- Takes the motor's torque onto the cross shaft of a hand therapy machine.
- Mate: a hardened pinion of 17 teeth, module 0.7, pressure angle 25°, 5 mm wide, 15.4 mm away, with its teeth between 0 and 5 mm from the datum. It delivers 2 N m.
- Datum: the gear's face toward the shaft's middle bush, whose flange lies 0.2 mm off.
- Shaft: 5.96 mm, with a 2 mm cross hole 7.5 mm from the datum, for a spring pin 10 mm long, rated 2.82 kN in double shear.
- A fixed wall stands 5.6 mm from the shaft's axis, between 6.8 and 9.3 mm from the datum. The next part on the shaft begins at 10.5 mm.
- Slow, reversing motion, greased, indoors. 1,000 a year.

At 15.4 mm and module 0.7 the two gears have 44 teeth between them, so this one has 27. It turns the motor's 2 N m into 3.2 N m.

The tooth force is 2 N m / 5.95 mm = 336 N. Over 5 × 0.7 mm, and with about 2.7 for the tooth's form, that is 260 MPa, reversing with every stroke. Hardened 42CrMo4 carries it with room to spare.

The shaft is plain, so a pin has to drive. Each of its two shear planes sees 3.2 N m / 6 mm = 530 N, against 1,410 N. It goes through a hub 5 mm long. At 10 mm across, the hub clears the wall by 0.6 mm, has 2 mm of steel round the bore, and is just as wide as the pin is long. It also lies well inside the tooth roots, so the hob runs out freely. The bore is ground after hardening.

CAD program (CadQuery, mm):

```python
"""Shaft gear."""

import math
import cadquery as cq

MODULE = 0.7
BACKLASH = 0.12
PRESSURE_ANGLE = 25  # the mating pinion's
SHAFT_TEETH = 27
TRANSFER_WIDTH = 5
HUB_D = 10
HUB_LENGTH = 5
CROSS_PIN = 2
SHAFT_D = 6


def toward(start, length, angle):
    return start[0] + length * math.cos(math.radians(angle)), start[1] + length * math.sin(math.radians(angle))


def gear_profile(teeth, module=MODULE):
    """Involute teeth, one of them on +X."""
    pitch, pressure = module * teeth / 2, math.radians(PRESSURE_ANGLE)
    base, root, tip = pitch * math.cos(pressure), pitch - 1.25 * module, pitch + module

    def half_tooth(radius):
        roll = math.acos(min(base / radius, 1))
        return math.degrees((math.pi * module - BACKLASH) / (4 * pitch) + math.tan(pressure) - pressure - math.tan(roll) + roll)

    profile = cq.Workplane("XY")
    for k in range(teeth):
        middle = 360 * k / teeth
        rising, falling = ([toward((0, 0), r, middle + way * half_tooth(r)) for r in (root, pitch, tip)] for way in (-1, 1))
        profile = profile.lineTo(*rising[0]) if k else profile.moveTo(*rising[0])
        profile = (
            profile.threePointArc(rising[1], rising[2])
            .lineTo(*falling[2])
            .threePointArc(falling[1], falling[0])
        )
    return profile.close()


def cross_hole(width):
    """For the spring pin, through the middle of a gear's hub."""
    return cq.Workplane("YZ").center(0, width + HUB_LENGTH / 2).circle(CROSS_PIN / 2).extrude(HUB_D, both=True)


hub = cq.Workplane("XY").circle(HUB_D / 2).extrude(TRANSFER_WIDTH + HUB_LENGTH)

result = (
    gear_profile(SHAFT_TEETH)
    .extrude(TRANSFER_WIDTH)
    .union(hub)
    .faces(">Z")
    .workplane(origin=(0, 0, 0))
    .hole(SHAFT_D)
    .cut(cross_hole(TRANSFER_WIDTH))
)
```
